Closes the free end of a linear stage's body and locates the screw's floating bearing.

Datum: centreline and underside of the body; depths from the plate's inner face.

- Body end: 80 wide, 72 high. M5 threads at (±34, 66) and (±22, 5.5).
- Dowels, 4 mm, standing out 4 mm: (±14.5, 6) and (±36, 55).
- Bearing holder: 37.96 mm round, centred at (0, 46), its back 8 mm deep. It takes four M3 screws from outside on a 32 mm circle, at 0, 90, 180 and 270°.
- Strip clamp on top: 15 mm deep, with M3 screws at 0 and ±15.5, 5 mm from the inner face.
- Room: nothing beyond the body's 80 × 72 outline. The machine bed lies at height 0 and must not be touched.
- Load when the carriage overruns: 1,360 N of motor thrust outward through the holder, plus an impact of 1.6 J from carriage, screw and motor.
- Indoors, light dust. 600 a year.

The holder's place relative to the dowels decides how true the screw runs. The plate is therefore milled from 6061, with the 38 mm recess and the 4.02 mm dowel holes cut in one set-up.

At 15 mm thick, the clamp has its full seat, and 7 mm remains behind the 8 mm recess. The motor's thrust shears that floor at only 1,360 / (π × 38 × 7) = 1.6 MPa, which leaves ample room for the impact. The upper M5 screws are nearer the holder and take 1,360 × 40.5 / 60.5 / 2 = 455 N each.

The upper screw heads sit in open corner notches 6 mm deep, the lower ones in counterbores 7 mm deep. That leaves 9 and 8 mm of metal under them; on their washers, the upper heads stand out 0.6 mm. The holder's screws are countersunk. The lower edge stops 0.2 mm above the bed, so the base alone decides how the stage sits.

The part in FreeCAD (millimetres):

```python
"""Idle plate."""

import math
import FreeCAD as App
import Part
from FreeCAD import Vector

BODY_W = 80
BODY_H = 72
AXIS_Z = 46
LEAD_IN = 0.5  # chamfer at the mouth of the holder's recess
PITCH = {3: 0.5, 4: 0.7, 5: 0.8, 6: 1.0}
CLEARANCE = {3: 3.4, 4: 4.5, 5: 5.5}
COUNTERBORE = {3: 6.0, 4: 7.5, 5: 9.4}
SUNK_HEAD = {3: (6.72, 2), 5: (11.2, 3)}  # ISO 10642: head and key
DOWEL_SLIP = 4.02
DOWEL_SLIP_DEPTH = 5
DOWEL_LEAD = 0.3
COVER_DOWEL = (36, 55)
BASE_DOWELS = [(-14.5, 6), (14.5, 6)]  # the body's dowels here are true to its rails within 0.02; they place the screw's bearing
PLATE_T, PLATE_CORNER_R = 15, 0.5
UPPER_SCREWS = [(-34, 66), (34, 66)]
LOWER_SCREWS = [(-22, 5.5), (22, 5.5)]
PLATE_RELIEF = 0.2  # the plates stay clear of the bed that the base is bolted to
NOTCH_R, NOTCH_DEPTH, LOWER_SINK = 6.5, 6, 7
CLAMP_PITCH = 15.5
CLAMP_INSET = 5
CLAMP_THREAD = 7
HOLDER_CIRCLE = 32
HOLDER_D = 38
HOLDER_SUNK = 8


def polar(diameter, angles):
    return [(diameter / 2 * math.cos(math.radians(a)), diameter / 2 * math.sin(math.radians(a))) for a in angles]


COVER_DOWELS = [(way * COVER_DOWEL[0], COVER_DOWEL[1]) for way in (-1, 1)]
CLAMP_SCREWS = (-CLAMP_PITCH, 0, CLAMP_PITCH)
HOLDER_SCREWS = polar(HOLDER_CIRCLE, (0, 90, 180, 270))

# The way out of a hole, from its floor to its mouth
UP = Vector(0, 0, 1)
DOWN = Vector(0, 0, -1)
BACK = Vector(0, 1, 0)


def drilled(part, mouths, out, diameter, depth):
    return part.cut([Part.makeCylinder(diameter / 2, depth, p - out * depth, out) for p in mouths])


def tapped(part, mouths, out, size, depth):
    part = drilled(part, mouths, out, size, depth)
    return drilled(part, mouths, out, size - PITCH[size], depth + 3 * PITCH[size])


def seat(part, mouths, out, diameter, depth, lead=LEAD_IN):
    part = drilled(part, mouths, out, diameter, depth)
    return part.cut([Part.makeCone(diameter / 2, diameter / 2 + lead, lead, p - out * lead, out) for p in mouths])


def countersunk(part, mouths, out, size, depth):
    return seat(part, mouths, out, CLEARANCE[size], depth, (SUNK_HEAD[size][0] - CLEARANCE[size]) / 2)


def level(points, z):
    """The points at height z."""
    return [Vector(u, v, z) for u, v in points]


def about_axis(points):
    return [(u, v + AXIS_Z) for u, v in points]


def rounded_block(length, width, height, radius, corner):
    """A box with its upright edges rounded."""
    block = Part.makeBox(length, width, height, corner)
    return block.makeFillet(radius, [e for e in block.Edges if e.BoundBox.ZLength > height / 2])


def plate_blank():
    return rounded_block(BODY_W, BODY_H - PLATE_RELIEF, PLATE_T, PLATE_CORNER_R,
                         Vector(-BODY_W / 2, PLATE_RELIEF, -PLATE_T))


def clamp_threads(part, z):
    return tapped(part, [Vector(u, BODY_H, z) for u in CLAMP_SCREWS], BACK, 3, CLAMP_THREAD)


plate = plate_blank()
plate = seat(plate, level([(0, AXIS_Z)], 0), UP, HOLDER_D, HOLDER_SUNK)  # pilots the bearing holder
plate = seat(plate, level(BASE_DOWELS + COVER_DOWELS, 0), UP, DOWEL_SLIP, DOWEL_SLIP_DEPTH, DOWEL_LEAD)
plate = drilled(plate, level(UPPER_SCREWS + LOWER_SCREWS, 0), UP, CLEARANCE[5], PLATE_T)

notches = []
for u, v in UPPER_SCREWS:
    centre = Vector(u + (NOTCH_R if u > 0 else -NOTCH_R), v + NOTCH_R, -PLATE_T)
    notches.append(rounded_block(4 * NOTCH_R, 4 * NOTCH_R, NOTCH_DEPTH, NOTCH_R,
                                 centre - Vector(2 * NOTCH_R, 2 * NOTCH_R, 0)))
plate = plate.cut(notches)

plate = drilled(plate, level(LOWER_SCREWS, -PLATE_T), DOWN, COUNTERBORE[5], LOWER_SINK)
plate = countersunk(plate, level(about_axis(HOLDER_SCREWS), -PLATE_T), DOWN, 3, PLATE_T - HOLDER_SUNK)
plate = clamp_threads(plate, -CLAMP_INSET)

result = plate
Part.show(result)
```
